A ball bearing takes the thrust of a tiny lead screw, and this part holds the screw's journal against the bearing's outer side, with up to 4.3 N trying to pull the journal through. Measured outward from the bearing's face, the journal is 0.99 mm in diameter, has a groove 0.25 mm wide and 0.85 mm across centred at 1.675 mm, and ends at 4.7 mm; the inner ring is 1.6 mm across, the fixed outer ring starts at 2.4 mm, and a housing wall with a 2 mm hole reaches to 0.6 mm. It turns with the screw at up to 12,500 rpm and goes on last, from outside, 60,000 times a year.

The part may touch only the inner ring, so its neck is 1.5 mm across against the ring's 1.6. That also leaves 0.25 mm all round in the housing's hole.

Soft brass, cold-formed from wire, can be crimped without cracking. A dent 0.25 mm wide, rolled in all round, presses a bead of brass into the journal's groove. At 4.3 N the bead bears on 0.2 mm² of the groove's side, or 21 MPa, so it needs no thread or glue. The crimp lies about 1 mm outside the housing, where a tool can reach it.

The neck is 1.8 mm long, so the wider body of 1.8 mm diameter stays 1.2 mm clear of the wall. The whole part is 3.3 mm long with a 1 mm bore, and its outer end tapers to 1.4 mm.

The model, in build123d:

```python
"""Collar."""

from build123d import *

collar_d, collar_l, collar_bore = 1.8, 3.3, 1
neck_d, neck_l, nose_d, nose_l = 1.5, 1.8, 1.4, 0.35
crimp_w, crimp_depth = 0.25, 0.05
groove_d = 0.85
collar_crimp = neck_l - crimp_w / 2


def turned(*outline):
    """A body of revolution about Z from its (radius, z) outline."""
    with BuildPart(mode=Mode.PRIVATE) as body:
        with BuildSketch(Plane.XZ):
            Polygon(*outline, align=None)
        revolve(axis=Axis.Z)
    return body.part


def sleeve(outside, bore, length):
    return turned((bore / 2, 0), (outside / 2, 0), (outside / 2, length), (bore / 2, length))


def crimped(blank, z):
    """A brass ring with a dent rolled in all round at z, which presses a bead into the journal's groove."""
    with BuildPart(mode=Mode.PRIVATE) as ring:
        add(blank)
        with Locations((0, 0, z - crimp_w / 2)):
            add(sleeve(collar_d, neck_d - 2 * crimp_depth, crimp_w), mode=Mode.SUBTRACT)
            add(sleeve(collar_bore, groove_d, crimp_w))
    return ring.part


def collar_blank():
    """The neck's end, at z = 0, bears on the bearing's inner ring."""
    return turned((collar_bore / 2, 0), (neck_d / 2, 0), (neck_d / 2, neck_l), (collar_d / 2, neck_l),
                  (collar_d / 2, collar_l - nose_l), (nose_d / 2, collar_l), (collar_bore / 2, collar_l))


with BuildPart() as collar:
    add(crimped(collar_blank(), collar_crimp))

result = collar.part
```
